Design the upright shaft that turns one powered door of a delivery robot. Heights are from the motor's face, along the shaft's axis.

The motor's own shaft ends at 14 mm. A slip coupling spans 5.5 to 29.5 mm, with a 6 mm bore and a 2 mm cross hole at 24. Two door arms have hubs 20 mm tall, centred at 59 and 209, also bored 6 mm with 2 mm cross holes at mid-height. Plastic bushes, bored 6.02 mm or slightly more, sit at about 43 to 49 and 220 to 226. A ring magnet, 8 mm long with a 6.02 mm bore, goes on at 237.5.

The coupling slips at 1 N m. A knock on the open door presses each arm sideways on the shaft with 365 N, at 80 degrees to the cross holes. All cross holes must line up at assembly. Indoors, wiped with damp cloths. 4,000 a year.

One plain diameter suits every bore, so the shaft can be ground centreless from end to end. At 5.96 mm it has at least 0.06 mm of play in the bushes. It starts at 16 mm, clear of the motor's shaft, and is 230 mm long, so it ends just past the magnet.

Three 2 mm cross holes, 8, 43 and 193 mm from the lower end, take pins through the coupling and both arms. Torque of 1 N m makes 24 MPa. The knock's bending is the weak spot: 365 N at mid-hub, up to 14 mm from the bush's middle, makes 246 MPa in the full section and about 265 MPa at the cross hole, which takes 8% off it. That is past the yield of annealed 303, about 200 to 240 MPa, so the bar must be bought cold-drawn, with a yield of at least 350 MPa; to be tested.

A flat 9 mm long at the top end lets the fitter grip and turn the shaft until the holes line up; the magnet then goes over it. Stainless 303 machines easily and needs no coating, which would change the ground size. Both ends have 0.5 mm chamfers.

The model, in FreeCAD:

```python
"""Hinge shaft. Its lower end lies on z = 0, which is 16 mm from the motor's face."""

import FreeCAD as App
import Part
from FreeCAD import Vector

RUNNING_PLAY = 0.04

ARM_HEIGHTS = (59, 209)  # middles of the arms' hubs, from the motor's face
SHAFT_D = 6
PIN_D = 2
SHAFT_Z = 16
SHAFT_L = 230
CLUTCH_PIN_Z = 24
RIGHT = Vector(1, 0, 0)


def peg(at, way, diameter, length):
    """A round pin from a point along a direction."""
    return Part.makeCylinder(diameter / 2, length, at, way)


LEAD_IN = 0.5
SHAFT_FLAT = 1
SHAFT_FLAT_L = 9
SHAFT_PINS = [z - SHAFT_Z for z in (CLUTCH_PIN_Z, *ARM_HEIGHTS)]


def make_hinge_shaft():
    shaft = Part.makeCylinder((SHAFT_D - RUNNING_PLAY) / 2, SHAFT_L)
    shaft = shaft.makeChamfer(LEAD_IN, [e for e in shaft.Edges if isinstance(e.Curve, Part.Circle)])
    for z in SHAFT_PINS:
        shaft = shaft.cut(peg(Vector(-SHAFT_D, 0, z), RIGHT, PIN_D, 2 * SHAFT_D))
    flat = Part.makeBox(SHAFT_D, SHAFT_D, SHAFT_FLAT_L,
                        Vector(SHAFT_D / 2 - SHAFT_FLAT, -SHAFT_D / 2, SHAFT_L - SHAFT_FLAT_L))
    return shaft.cut(flat)


result = make_hinge_shaft()
Part.show(result)
```
